- Protects and carries a small light sensor in the tip of a pallet fork, from below.
- Datum: the fork's front edge and centre line; distances run back from the edge.
- The blade's underside has a recess 40.5 wide, 120 long and 3.2 deep, open at the front. In it lies a deeper pocket, 14 wide and 110 long, for the sensor.
- M4 threads in the blade: 13 mm either side of the centre line, at 20 and 100 mm.
- Sensor: 13 x 32 x 8, its face 15 mm back and looking forward. Its two M3 threads, on the centre line at 23 and 39 mm, open downward.
- The fork slides over rough pallet boards many times a day. Nothing may stand below the blade's underside.
- 400 a year.

Boards scrape along the underside, so the guard must lie sunk, with no edge or screw head that can catch. A flat 3 mm plate in the 3.2 recess stays 0.2 mm under the surface. S355 stands the knocks, and the laser cuts the outline.

All six holes are countersunk. The M4 cone ends 2.3 mm deep, so it fits within the 3 mm, and the heads lie just below the plate's face.

The sensor is screwed to the plate, not to the fork. Plate and sensor come out together from below, with four screws.

The plate is 40 x 116.5 with corners of R5. It has a quarter of a millimetre of air at each side, and starts 3 mm behind the fork's edge, so a blow on the tip meets the forging first.

The part in OpenSCAD (millimetres):

```openscad
// Tip guard, as it lies in the fork. Origin in the fork's heel, on the blade's upper face: the front edge is at y = -1070, the underside at z = -15.

$fn = 96;

FORK_L = 1070;
TIP_T = 15;
TIP_L = 120;
SENSOR_Y = 15 - FORK_L;
STRIP_T = 3;
REBATE = 3.2;
TIP_GUARD_W = 40;
SENSOR_HOLES = [for (y = [8, 24]) [0, SENSOR_Y + y]];
TIP_GUARD_HOLES = [for (x = [-13, 13], y = [20, 100]) [x, y - FORK_L]];
eps = 0.01;

function clear(d) = d == 3 ? 3.4 : 4.5;  // ISO 273 holes

// A rectangle between two pairs of limits, with corners of radius r.
module panel(u, v, r) {
    translate([u[0] + r, v[0] + r])
        offset(r = r)
            square([u[1] - u[0] - 2 * r, v[1] - v[0] - 2 * r]);
}

// The hole for an ISO 10642 screw, whose head lies 0.1 under the face.
module countersink(d, starts, depth) {
    across = 2.24 * d + 0.2;
    for (start = starts)
        translate([start[0], start[1], -eps]) {
            cylinder(d = clear(d), h = depth + 2 * eps);
            cylinder(r1 = across / 2 + eps, r2 = 0, h = across / 2 + eps);
        }
}

module tip_guard() {
    low = REBATE - TIP_T - STRIP_T;
    translate([0, 0, low])
        difference() {
            linear_extrude(height = STRIP_T)
                panel([-TIP_GUARD_W / 2, TIP_GUARD_W / 2], [3 - FORK_L, TIP_L - FORK_L - 0.5], 5);
            countersink(4, TIP_GUARD_HOLES, STRIP_T);
            countersink(3, SENSOR_HOLES, STRIP_T);
        }
}

tip_guard();
```
